Two 26 kg starter batteries stand side by side on a steel tray in a tracked vehicle and must not lift or shift as it crosses rubble. Together they measure 344 mm across the pair, 330 mm along and 215 mm high, with their posts 135 mm either side of the middle of their length; a 4 mm rubber strip lies on top and should be squeezed by about 0.8 mm. M8 threads lie under the tray's floor, 200 mm to each side of the line between the batteries, and 60 sets are built a year. The tray's two ends are turned up 27 mm above its floor, 0.3 mm clear of the batteries, and keep them from sliding lengthwise.

One bridge over both batteries does the job with two bolts. It is laser-cut from 3 mm S235, 40 mm wide, folded four times and powder coated against damp and acid.

The height sets the clamping. The underside is 218.2 mm above that of the feet: 215 of battery plus 4 of rubber, less 0.8 of squeeze. The feet therefore land on the tray when the rubber is pressed as intended, and a mechanic can't crush the cases by overtightening.

Inside, the legs stand 344.6 mm apart, 0.3 mm clear of each battery, so they also stop sideways movement; lengthwise the tray's upturned ends do that. The feet reach 18 mm beyond the bolts, and their 10 mm holes give M8 bolts some room for folding errors. At the middle of the batteries' length, a 40 mm strap stays more than 100 mm from the posts, well away from a short circuit.

The part in CadQuery (millimetres):

```python
"""Battery strap."""

import cadquery as cq

LEFT, RIGHT = -1, 1
SIDES = (LEFT, RIGHT)
BATTERY_SIZE = (330, 172, 215)
BATTERY_BOLT_Y = 200
STRAP_W = 40
STRAP_T = 3
BATTERY_PAD_T = 4
BATTERY_PAD_SQUEEZE = 0.8

y, top, end = BATTERY_SIZE[1] + 0.3, BATTERY_SIZE[2] + BATTERY_PAD_T - BATTERY_PAD_SQUEEZE, BATTERY_BOLT_Y + 18
back_y, back_top = y + STRAP_T, top + STRAP_T

face = [(-end, 0), (-y, 0), (-y, top), (y, top), (y, 0), (end, 0)]
back = [
    (-end, STRAP_T), (-back_y, STRAP_T), (-back_y, back_top),
    (back_y, back_top), (back_y, STRAP_T), (end, STRAP_T),
]
strap = cq.Workplane("YZ").polyline(face + back[::-1]).close().extrude(STRAP_W / 2, both=True)

# Bends: outside corners, then inside corners
bends = (
    (2 * STRAP_T, [(y, 0), (back_y, back_top)]),
    (STRAP_T, [(back_y, STRAP_T), (y, top)]),
)
for radius, corners in bends:
    for corner_y, corner_z in corners:
        for s in SIDES:
            corner = cq.selectors.NearestToPointSelector((0, s * corner_y, corner_z))
            strap = strap.edges(corner).fillet(radius)

bolt_holes = (
    cq.Workplane("XY")
    .pushPoints([(0, s * BATTERY_BOLT_Y) for s in SIDES])
    .circle(10 / 2)
    .extrude(STRAP_T)
)

result = strap.cut(bolt_holes)
```
